300,000 small infrared windows are needed a year for the stair sensors of a floor robot. Each sensor looks down through two neighbouring openings, one for its emitter and one for its receiver, and stray light must not cross between them.

Each opening is 12.5 x 8 mm with 1 mm corners, in a floor 2.5 mm thick. A 1.4 mm bar separates the pair. Behind them is a pocket 28 x 9.2 mm. The sensor's opaque case is pressed down to 3.5 mm above the floor's outer face, and its middle wall, 1.4 mm thick, continues down to the bar. The emitter and the receiver, each 4.8 mm across and centred 5.5 mm either side of the bar's middle, reach 1 mm below the case, to 2.5 mm above the floor's outer face. Dust and wiping reach the outer face.

One window across both openings would carry light sideways from emitter to receiver. So each opening gets its own, with the case's wall between them.

Dark polycarbonate passes infrared, holds back visible light and stands wiping. It is injection moulded in a polished cavity. Straight outer walls on plug and flange, up to 3.5 mm along the draw, could drag in the cavity. So they have 0.6 degrees of draft, like the pocket's, and narrow from the flange's top to the outer face; that takes at most 0.04 mm off each side.

The plug measures 12.28 x 7.78 mm under the flange and 12.23 x 7.73 mm at its outer end, 0.11 to 0.14 mm clear all round, and ends flush with the floor's outer face. The flange is 1 mm thick and widens the part only across its short side, to 8.9 mm at its top. Along the long side it stays within 12.3 mm, which leaves at least 1.6 mm between neighbours for the 1.4 mm wall.

The flange's top is at 2.5 + 1 = 3.5 mm, where the case presses it down, so no glue is needed. A pocket from behind leaves a 1.3 mm pane, and 1.2 mm of air between it and the emitter or receiver.

The part in FreeCAD (millimetres):

```python
"""Cliff lens. One for the emitter and one for the receiver; the sensor's case holds both down by their flanges."""

import math

import FreeCAD as App
import Part
from FreeCAD import Vector

DRAFT = 0.6  # degrees, on the pocket's and the outer walls
slim = 2.5
cliff_w, cliff_h, cliff_bar = 26.4, 8, 1.4  # the bar parts the emitter's window from the receiver's
lens_w = (cliff_w - cliff_bar) / 2


def oblong(w, h, r, z):
    """A rectangle at height z, centred on the Z axis, with rounded corners."""
    x, y = w / 2, h / 2
    up = Vector(0, 0, 1)
    return Part.Wire([
        Part.makeLine(Vector(-x + r, -y, z), Vector(x - r, -y, z)),
        Part.makeCircle(r, Vector(x - r, -y + r, z), up, 270, 360),
        Part.makeLine(Vector(x, -y + r, z), Vector(x, y - r, z)),
        Part.makeCircle(r, Vector(x - r, y - r, z), up, 0, 90),
        Part.makeLine(Vector(x - r, y, z), Vector(-x + r, y, z)),
        Part.makeCircle(r, Vector(-x + r, y - r, z), up, 90, 180),
        Part.makeLine(Vector(-x, y - r, z), Vector(-x, -y + r, z)),
        Part.makeCircle(r, Vector(-x + r, -y + r, z), up, 180, 270),
    ])


def prism(w, h, r, z0, z1, draft=DRAFT):
    """The oblong at z0, extruded to z1; it narrows on the way by the draft."""
    d = abs(z1 - z0) * math.tan(math.radians(draft))
    return Part.makeLoft([oblong(w, h, r, z0), oblong(w - 2 * d, h - 2 * d, r - d, z1)], True, True)


# plug and flange both narrow from the flange's top, so that their end walls stay in one plane
plug = prism(lens_w - 0.2, cliff_h - 0.2, 1, slim + 1, 0)
flange = prism(lens_w - 0.2, cliff_h + 0.9, 1, slim + 1, slim)
pocket = prism(lens_w - 2.4, cliff_h - 2.2, 0.5, slim + 1, 1.3)
lens = plug.fuse(flange).removeSplitter().cut(pocket)

result = lens.removeSplitter()
Part.show(result)
```
